- Brake piece that locks a tilting head on its fixed axle when a hand knob is tightened.
- Datum: the axle's axis; sizes in mm.
- Axle groove: bottom radius 6.5 and 5.2 wide, flanks opening 25 degrees each side, outer radius 12.25.
- The head's eye, of die-cast aluminium A380, has a 25 bore and slides over axle and shoe together. A keyway in its top, 6.2 wide at the shoe and 14.4 high from the axis, with 0.6 degrees of draft a side, must stop the shoe from turning with the axle.
- An M8 stud with a point 4.4 across presses radially from 14 above the axis, with 940 N normally and 1,250 N at most.
- Share of the holding torque: 3 Nm at 940 N, friction 0.15.
- Indoors, occasional solvent vapour. 3,000 a year.

The shoe has to wedge on the groove's flanks and never touch its bottom. Its inner radius is therefore 7.2, which leaves 0.7 underneath. The outer radius of 12.2 stays inside the axle's outline, so the eye slides over it.

On 25 degree flanks at a mean radius of 9.7, the push holds 940 x 0.15 x 9.7 / sin 25° = 3.2 Nm. The arc covers 110 degrees.

A lug 6 wide rises to 14 and stands in the keyway. The braking torque presses its side with about 245 N at 13 radius. The side is flat for 1.5 of its height, but the keyway's draft makes it bear first at the narrow end. The eye's aluminium yields at about 160 MPa, so it beds in there until 245 / 160 = 1.5 mm² carry the push: a strip 1.5 high, 1 long and about 0.01 deep. That is harmless, and easy for the steel lug.

Pressing and sintering suits the shape: the die forms one outline along the axle's direction, and the punches form the two conical flanks, so no machining is needed. Corners have 0.4 radii and the surface is blackened.

The model, in CadQuery:

```python
"""Tilt shoe. The stud wedges it into the axle's groove; its lug lies in a keyway of the head's eye.
Z is the axle's axis, with the origin at the groove's middle; the lug, which stands upward in use, points to -Y."""

from math import radians, tan
import cadquery as cq

SIDES = (-1, 1)
AXLE_D = 25
VEE_R, VEE_W, VEE_ANGLE, SHOE_R, SHOE_ARC, SHOE_LUG = 6.5, 5.2, 25, (7.2, 12.2), 110, (6, 14)  # groove in the axle, and its shoe


def spin(corners):
    """Revolves (r, z) corners about Z."""
    return cq.Workplane("XZ").polyline(corners).close().revolve(360, (0, 0, 0), (0, 1, 0))


def vee(r, side):
    """A point on a flank of the axle's groove, measured from the groove's middle."""
    return r, side * (VEE_W / 2 + (r - VEE_R) * tan(radians(VEE_ANGLE)))


def shoe_plan():
    height = 2 * AXLE_D
    sector = (
        cq.Workplane("XY", origin=(0, 0, -AXLE_D))
        .polyline([(0, 0), *[(s * 20 * tan(radians(SHOE_ARC / 2)), -20) for s in SIDES]])
        .close()
        .extrude(height)
    )
    lug = cq.Workplane("XY").box(*SHOE_LUG, height).translate((0, -SHOE_LUG[1] / 2, 0))
    return (
        cq.Workplane("XY")
        .cylinder(height, SHOE_R[1])
        .intersect(sector)
        .union(lug)
        .cut(cq.Workplane("XY").cylinder(height, SHOE_R[0]))
        .edges("|Z")
        .fillet(0.4)
    )


shoe = spin([vee(VEE_R, -1), vee(AXLE_D, -1), vee(AXLE_D, 1), vee(VEE_R, 1)]).intersect(shoe_plan())

result = shoe
```
